This is the fixed body of a robot joint motor. Depths run rearward from its mounting face.

- Robot frame: eight M3 screws, 92 mm circle, first at 22.5°; 60 mm opening.
- Ring gear: 44.99 across, 6.2 to 13.5 deep. Retainer: 45.99 across, from there to 5 mm proud.
- Eight M2.5 screws through both, 40.5 circle from 0°, end 17.6 deep. Two 2 mm dowels, 41 circle, 22.5° and 202.5°, end 16.5 deep.
- Rear bearing: 37 across, 13.7 to 17.7 deep.
- Stator: bore 63, 4.95 to 13 deep; its winding starts at 1.85.
- Rotor: 86.8 across from 5 deep; its spokes from 18.2 at the middle, 15.5 at the rim.
- Cover: 87.79 spigot, seated 22.5 deep, four M3 screws in line with the robot's.
- Five leads, 6 wide together, 1.4 thick, pass the rotor at 90°.

Peak 22 N m, 900 N radial, 25 W of heat, -20 to 80 °C. 1,500 a year.

Gears, stator and rotor all take their centre from this piece, so it is one part, turned and milled from 6061-T6, which also leads the heat to the robot.

The gear bores, 45 and 46 mm, are cut in one chucking and leave 0.01 mm of play. The rear bearing's seat is 37.02 mm, for a bond.

The stator sits on a ring of its own, 62.88 mm outside with a wall of about 1 mm, hung from the front wall. A 0.06 mm bond line a side carries 2.75 N m easily: 87 N over some 1,590 mm². The ring's shoulder leads heat forward.

The drum is 90 mm outside and 87.8 inside, which leaves the rotor 0.5 mm. A 1.1 mm wall cannot hold M3 threads, so eight 5 mm ribs do. They are tapped 8 mm deep from both ends, for robot and cover alike.

At 90° the wall swells into a bulge with a channel 10 mm wide, so only the leads' corner grows, not the whole drum.

The part in CadQuery (millimetres):

```python
"""Housing. Its front is up and the mounting face lies at z = 28, so a depth in the brief is 28 - z."""

import cadquery as cq
from math import cos, radians, sin, tan

EDGE = 0.3  # edge break and lead-in
LEAD_IN = 0.5  # at seats that are entered blind
MOUTH = 0.2  # countersink at the ribs' threads in the mounting face
SLIP_PLAY = 0.02
STATOR_BOND = 0.06
PITCH = {2: 0.4, 2.5: 0.45, 3: 0.5}  # ISO metric coarse
REAM_STOCK = 0.2
DRUM_D = 90
DRUM_REAR, DRUM_FRONT = 5.5, 28
DRUM_BORE, DRUM_FLOOR = 87.8, 26.8
RIBS, RIB_D, RIB_CIRCLE, RIB_AT = 8, 5, 92, 22.5  # mounting face: eight M3 on a 92 circle
RIB_THREAD = 3
RIB_TAPPED = 8
BLEND_R = 3.5
BULGE_TOP, BULGE_W, BULGE_H, BULGE_SLOPE, BULGE_R = 47.5, 11, 5, 60, 1
CHANNEL_W, CHANNEL_TOP, CHANNEL_R = 10, 46.4, 2.7  # takes the leads past the rotor
BOSS_D, BOSS_FRONT = 49, 33
CONE_D, STEP_D, STEP_FRONT = 59, 53, 29.3
GEARBOX_D = 46
HUB_D, HUB_END_D, HUB_STEP, HUB_REAR = 48, 45, 13.5, 10.3
SEAT_BORE, SEAT_REAR, SEAT_SHOULDER_D = 60.8, 14.5, 65  # stator seat
RING_D, RING_REAR, RING_FRONT = 45, 14.5, 21.8
DOWELS = 2
DOWEL_D = 2
DOWEL_CIRCLE = 41
DOWEL_AT = 22.5
DOWEL_SEAT_D, DOWEL_SUNK = DOWEL_D + SLIP_PLAY, 3
CARRIER_BEARING = (30, 37, 4)  # 6706
RETAINER_SCREWS = 8
RETAINER_THREAD = 2.5
RETAINER_CIRCLE = 40.5
STATOR_BORE = 63
STATOR_REAR = 15
LAMINATIONS, LAMINATION_T = 23, 0.35  # insulated silicon steel, for 900 Hz at top speed
STACK = LAMINATIONS * LAMINATION_T
STATOR_FRONT = STATOR_REAR + STACK
HOUSING_SECTION = [
    (CARRIER_BEARING[1] + SLIP_PLAY, HUB_REAR, EDGE), (CARRIER_BEARING[1] + SLIP_PLAY, RING_REAR), (RING_D, RING_REAR), (RING_D, RING_FRONT - 1),
    (GEARBOX_D, RING_FRONT - LEAD_IN), (GEARBOX_D, BOSS_FRONT, EDGE),
    (BOSS_D, BOSS_FRONT, EDGE), (BOSS_D, STEP_FRONT), (STEP_D, STEP_FRONT), (CONE_D, DRUM_FRONT),
    (SEAT_SHOULDER_D, DRUM_FRONT), (SEAT_SHOULDER_D, STATOR_FRONT), (STATOR_BORE - 2 * STATOR_BOND, STATOR_FRONT),
    (STATOR_BORE - 2 * STATOR_BOND, SEAT_REAR, EDGE), (SEAT_BORE, SEAT_REAR), (SEAT_BORE, DRUM_FLOOR),
    (HUB_D, DRUM_FLOOR), (HUB_D, HUB_STEP), (HUB_END_D, HUB_STEP), (HUB_END_D, HUB_REAR)]


def polar(radius, angle):
    return radius * cos(radians(angle)), radius * sin(radians(angle))


def on_circle(diameter, count, start=0):
    return [polar(diameter / 2, start + k * 360 / count) for k in range(count)]


RIB_SPOTS = on_circle(RIB_CIRCLE, RIBS, RIB_AT)
RETAINER_SPOTS = on_circle(RETAINER_CIRCLE, RETAINER_SCREWS)
DOWEL_SPOTS = on_circle(DOWEL_CIRCLE, DOWELS, DOWEL_AT)


def at_height(z):
    return cq.Workplane("XY", origin=(0, 0, z))


def chamfered(section):
    """The corners of a turned section as (radius, height), with its chamfers cut."""
    corners, points = [cq.Vector(row[0] / 2, row[1]) for row in section], []
    for k, row in enumerate(section):
        neighbours = corners[k - 1], corners[(k + 1) % len(corners)]
        points += [corners[k] + (n - corners[k]).normalized() * row[2] for n in neighbours] if len(row) > 2 else [corners[k]]
    return [(p.x, p.y) for p in points]


def turned(section):
    return cq.Workplane("XZ").polyline(chamfered(section)).close().revolve(360, (0, 0, 0), (0, 1, 0))


def on_drum(vertex):
    return abs(vertex.Center().Length - DRUM_D / 2) < 0.01 and abs(vertex.Center().y) > 1


def drum_outline():
    """The drum with its eight ribs and the cable bulge."""
    return (
        cq.Sketch()
        .circle(DRUM_D / 2)
        .push(RIB_SPOTS)
        .circle(RIB_D / 2)
        .reset()
        .push([(0, BULGE_TOP - BULGE_H / 2)])
        .trapezoid(BULGE_W + 2 * BULGE_H / tan(radians(BULGE_SLOPE)), BULGE_H, BULGE_SLOPE)
        .reset()
        .clean()
        .vertices()
        .filter(on_drum)
        .fillet(BLEND_R)
        .reset()
        .vertices(">Y")
        .fillet(BULGE_R)
        .reset()
    )


def lead_channel():
    return (
        cq.Workplane("XY", origin=(0, CHANNEL_TOP - CHANNEL_W / 2, DRUM_REAR))
        .rect(CHANNEL_W, CHANNEL_W)
        .extrude(DRUM_FLOOR - DRUM_REAR)
        .edges("|Z")
        .fillet(CHANNEL_R)
    )


part = (
    at_height(DRUM_REAR)
    .placeSketch(drum_outline())
    .extrude(DRUM_FRONT - DRUM_REAR)
    .faces(">Z")
    .edges()
    .chamfer(EDGE)
    .cut(turned([(0, DRUM_REAR), (DRUM_BORE + 2 * EDGE, DRUM_REAR), (DRUM_BORE, DRUM_REAR + EDGE), (DRUM_BORE, DRUM_FLOOR),
                 (STEP_D, DRUM_FLOOR), (STEP_D, DRUM_FRONT), (0, DRUM_FRONT)]))
    .cut(lead_channel())
    .union(turned(HOUSING_SECTION))
)

# The ribs are drilled through and tapped from both ends.
part = (
    part.copyWorkplane(at_height(DRUM_FRONT))
    .pushPoints(RIB_SPOTS)
    .hole(RIB_THREAD - PITCH[RIB_THREAD])
    .pushPoints(RIB_SPOTS)
    .cskHole(RIB_THREAD, RIB_THREAD + 2 * MOUTH, 90, RIB_TAPPED)
)
part = part.cut(at_height(DRUM_REAR).pushPoints(RIB_SPOTS).circle(RIB_THREAD / 2).extrude(RIB_TAPPED))

part = (
    part.copyWorkplane(at_height(RING_REAR))
    .pushPoints(RETAINER_SPOTS)
    .hole(RETAINER_THREAD, RING_REAR - HUB_REAR)
    .pushPoints(DOWEL_SPOTS)
    .hole(DOWEL_D - REAM_STOCK, RING_REAR - HUB_REAR)
    .pushPoints(DOWEL_SPOTS)
    .hole(DOWEL_SEAT_D, DOWEL_SUNK)
)

result = part
```
